- Job: the upright behind a chiller's removable front panel. It holds up the front of the bath and carries the condenser.
- Datum: centreline, front face, level with the base's underside; heights upward.
- Base rim behind it: M4 nuts at x = ±70, height 12.
- Condenser behind it: M4 nuts at x = ±90, heights 49 and 199. Its fins, 200 high between end plates 156 apart, are centred at height 124 and need free air.
- Side panels lap its front face: M4 screws from the front at x = ±106, heights 54 and 348. Width between panels is 233.
- Four snap-in catches for 10.1 mm holes in 1.2 mm sheet: x = ±93, heights 14 and 369.
- Deck underside at height 414.8, with two M4 studs pointing down at x = ±80, 10 mm forward of the datum face.
- Load from the deck: up to 120 N. Indoor air; 3,000 a year.

One sheet can meet all these neighbours, because everything except the deck fastens to a flat face. I use 1.2 mm galvanised steel, the gauge that the catches need, laser-cut with a single fold.

The sheet is 226 mm wide, which leaves 3.5 mm to each side panel. Its top edge turns forward into an 18 mm flange under the deck. The two studs drop through the flange, and their nuts can be reached from the front while the panel is off.

The air opening is 156 x 196 mm with 4 mm corners. It shows the full width of the fins and all but 2 mm at top and bottom, and leaves 35 mm of sheet on each side to carry the deck's load down to the base.

Side-panel screws enter clinch nuts. The base and condenser have their own nuts, so those holes are plain 4.8 mm clearance.

The model, in CadQuery:

```python
"""Front frame; z = 0 is the ground, 16 mm below the base's underside."""

import cadquery as cq

PANEL_T = 1.0
FRAME_T = 1.2
EDGE_BREAK = 0.25  # on the cut edges of sheets that are too large to tumble
M4_CLEAR = 4.8
M4_CLINCH = 5.4
FOOT_H = 16
FRAME_W = 226
FLANGE = 18
CATCH_HOLE = 10.1
BALL_X = 93
BALL_HOLES = {30: 14, 385: 22}
DECK_Z = 432
TANK_Z = DECK_Z - FRAME_T
ROWS = 8
ROW_PITCH = 25
CONDENSER_Z = 140
CONDENSER_W = 156
CONDENSER_H = ROWS * ROW_PITCH
SIDES = (-1, 1)

CATCHES = [(s * BALL_X, z) for s in SIDES for z in BALL_HOLES]
DECK_STUDS = [(s * 80, -9 - PANEL_T) for s in SIDES]
FRAME_SCREWS = [(s * 70, FOOT_H + 12) for s in SIDES]
SIDE_SCREWS = [(s * 106, z) for s in SIDES for z in (70, 364)]
CONDENSER_SCREWS = [(s * 90, CONDENSER_Z + k * 75) for s in SIDES for k in SIDES]


def pierce(plane, seats, d):
    """Cutters for round holes at the seats on the plane."""
    return plane.pushPoints(seats).circle(d / 2).extrude(6, both=True)


def is_cut_edge(e):
    """True for the long edges of the sheet, but not for the lines where the bend begins and ends."""
    c = e.Center()
    at_bend = c.y > -3 * FRAME_T and c.z > TANK_Z - 3 * FRAME_T
    return e.Length() > 4 * FRAME_T and not at_bend


sheet = (
    cq.Workplane("YZ")
    .moveTo(FRAME_T, FOOT_H)
    .lineTo(FRAME_T, TANK_Z - 2 * FRAME_T)
    .tangentArcPoint((-FRAME_T, TANK_Z), relative=False)
    .lineTo(-FLANGE, TANK_Z)
    .lineTo(-FLANGE, TANK_Z - FRAME_T)
    .lineTo(-FRAME_T, TANK_Z - FRAME_T)
    .tangentArcPoint((0, TANK_Z - 2 * FRAME_T), relative=False)
    .lineTo(0, FOOT_H)
    .close()
    .extrude(FRAME_W / 2, both=True)
)

window = (
    cq.Workplane("XY", origin=(0, 0, CONDENSER_Z))
    .box(CONDENSER_W, 4 * FRAME_T, CONDENSER_H - 4)
    .edges("|Y")
    .fillet(4)
)

frame = sheet.cut(window).edges().filter(is_cut_edge).chamfer(EDGE_BREAK)

result = (
    frame.cut(pierce(cq.Workplane("XZ"), FRAME_SCREWS + CONDENSER_SCREWS, M4_CLEAR))
    .cut(pierce(cq.Workplane("XY", origin=(0, 0, TANK_Z)), DECK_STUDS, M4_CLEAR))
    .cut(pierce(cq.Workplane("XZ"), SIDE_SCREWS, M4_CLINCH))
    .cut(pierce(cq.Workplane("XZ"), CATCHES, CATCH_HOLE))
)
```
